Datum: the centre of the left elbow, arm hanging; x outward, y backward, z up.

- An accent-coloured band that ends a robot's upper arm sleeve and hides the top of its elbow ball.
- Sleeve: wall 2.5 mm, ending on a plane that crosses the z axis at 42 mm and rises 17.5 degrees toward the front.
- The arm's outside is nearly elliptical: at z = 41, x ±43 and y -37 to 43; at z = 24, x ±41 and y -35 to 43.
- Ball: radius 41 mm about the datum. It is fixed to the arm, and its wall must not be seen from above.
- At full bend, 90 degrees, the forearm's rim comes up to z = 31, from 35 mm ahead of the datum onward. It mustn't touch. A servo drives the elbow, with 2.5 N m at peak.
- Indoors, handled by children. 100 a year.

The forearm's rim sets the lower edge. A level band deep enough to cover the ball at the back would meet the rim in front. So this band is 18 mm deep between parallel planes, both rising 17.5 degrees to the front. Its lower edge is then about 34 mm up in front, 2 to 3 mm clear of the rim, and about 10 mm up at the back, where it covers the ball.

The rim clears the band, but not a child's finger between them: 2.5 N m at 46 mm from the elbow's axis squeezes it with over 50 N. A finger needs a gap of 25 mm, and no band on this sleeve leaves that at 90 degrees. At 60 degrees about 25 mm remain, with nothing to spare for overrun, so the stop itself has to stand there. The forearm link's designer is asked to turn the lug that ends the bend back by 32 degrees, so that it meets its bracket at 60 degrees instead of 92, and the controller is to end the bend at 58. The ring keeps its shape. The elbow then bends 32 degrees less than the brief gives, which the lead engineer has to approve. With the lug at 92 degrees, the elbow would still trap a finger.

The outside continues the sleeve's surface, and the wall is 2.5 mm. A tongue 1.6 mm thick and 4 mm high stands on the upper edge and laps inside the sleeve with 0.4 mm of play. It locates the band and gives the glue a hidden seat.

Tapered, tilted and stepped inside, the shape suits sintering in PA12 at 100 a year. As a separate piece it gets its rose-gold paint without masking the white sleeve.

The part in FreeCAD (millimetres):

```python
"""Left elbow ring. The origin is the centre of the shoulder ball; the elbow's centre, the brief's datum, lies at (17, 0, -216)."""

import math
import FreeCAD as App
import Part
from FreeCAD import Vector

WALL = 2.5  # of the shells
GAP = 0.4
UPPER_ARM = [(-216, -22, 56, -32, 43, 2.1), (-192, -24, 58, -35, 43, 2.1), (-175, -26, 60, -37, 43, 2.1), (-115, -36, 56, -43, 44, 2.1), (-52, -39, 44, -41, 41, 2), (-14, -39, 39, -39, 39, 2)]
ELBOW_RING = (-174, 0, -17.5, 18)


def running(lengths):
    """The running totals of the lengths, from 0."""
    totals = [0.0]
    for length in lengths:
        totals.append(totals[-1] + length)
    return totals


def span(totals, at):
    """The index of the span between running totals that holds this length."""
    return min(sum(t <= at for t in totals), len(totals) - 1) - 1


def even(rows, step):
    """Rows at even steps, on curves that pass through the given ones and never overshoot them."""
    runs = [math.hypot(b[0] - a[0], max(abs(v - u) for u, v in zip(a[1:5], b[1:5]))) for a, b in zip(rows, rows[1:])]
    rates = [[(v - u) / h for u, v in zip(a, b)] for a, b, h in zip(rows, rows[1:], runs)]
    slopes = [rates[0], *([2 * p * q / (p + q) if p * q > 0 else 0 for p, q in zip(a, b)] for a, b in zip(rates, rates[1:])), rates[-1]]
    ends, count, out = running(runs), max(round(sum(runs) / step), 3), []
    for i in range(count + 1):
        k = span(ends, ends[-1] * i / count)
        t, h = (ends[-1] * i / count - ends[k]) / runs[k], runs[k]
        out.append([(1 + 2 * t) * (1 - t) ** 2 * a + t * (1 - t) ** 2 * h * p + t * t * (3 - 2 * t) * b + t * t * (t - 1) * h * q for a, b, p, q in zip(rows[k], rows[k + 1], slopes[k], slopes[k + 1])])
    return out


def spaced(points, shares):
    """Points at these shares of a polyline's length."""
    run = running(math.dist(a, b) for a, b in zip(points, points[1:]))
    spots = [(span(run, s * run[-1]), s * run[-1]) for s in shares]
    return [Vector(*(a + (b - a) * (s - run[i]) / (run[i + 1] - run[i]) for a, b in zip(points[i], points[i + 1]))) for i, s in spots]


def girth(row, count):
    """Points round one row, from the middle of its back."""
    z, x0, x1, y0, y1, n = row
    fine = []
    for k in range(361):
        s, c = math.sin(math.radians(k)), math.cos(math.radians(k))
        r = (abs(s) ** n + abs(c) ** n) ** (-1 / n)
        fine.append(((x0 + x1) / 2 - (x1 - x0) / 2 * r * s, (y0 + y1) / 2 + (y1 - y0) / 2 * r * c, z))
    return spaced(fine, [k / count for k in range(count)])


def sunk(grid, depth):
    """The grid of points moved into its surface by depth."""
    out = []
    for i, line in enumerate(grid):
        below, above = grid[max(i - 1, 0)], grid[min(i + 1, len(grid) - 1)]
        moved = []
        for j, p in enumerate(line):
            around = line[(j + 1) % len(line)] - line[j - 1]
            along = above[j] - below[j]
            moved.append(p - around.cross(along).normalize() * depth)
        out.append(moved)
    return out


def hoop(points):
    curve = Part.BSplineCurve()
    curve.interpolate(Points=points, PeriodicFlag=True, Parameters=[float(k) for k in range(len(points) + 1)])
    return Part.Wire([curve.toShape()])


def skin(rows, depth, step, count):
    """The smooth solid through the rows, or the one that lies depth inside it (outside, if negative)."""
    grid = sunk([girth(row, count) for row in even(rows, step)], depth)
    for k in (0, -1):
        level = sum(p.z for p in grid[k]) / count
        grid[k] = [Vector(p.x, p.y, level) for p in grid[k]]
    return Part.makeLoft([hoop(line) for line in grid], True, False, False, 8)


def upper_arm_body(depth=0.0):
    return skin(UPPER_ARM, depth, step=20, count=20)


def slab(body, plane, low, high):
    """What lies between two heights over the plane."""
    box = Part.makeBox(300, 300, high - low, Vector(-150, -150, low))
    return body.common(box.transformed(plane.toMatrix()))


def lip(body, plane, length=4):
    """A tongue that stands on a shell's edge at the plane and laps inside the next shell."""
    tongue = slab(body(WALL - 1), plane, -length, 0).fuse(slab(body(WALL + GAP), plane, 0, length))
    return tongue.cut(slab(body(WALL + 2), plane, -length - 1, length + 1))


def ring_plane(sizes):
    turn = App.Rotation(Vector(1, 0, 0), sizes[2]) * App.Rotation(Vector(0, 1, 0), sizes[1])
    return App.Placement(Vector(0, 0, sizes[0]), turn)


def make_left_elbow_ring():
    plane = ring_plane(ELBOW_RING)
    band = slab(upper_arm_body(), plane, -ELBOW_RING[3], 0)
    band = band.cut(upper_arm_body(WALL))
    return band.fuse(lip(upper_arm_body, plane)).removeSplitter()


result = make_left_elbow_ring()
Part.show(result)
```
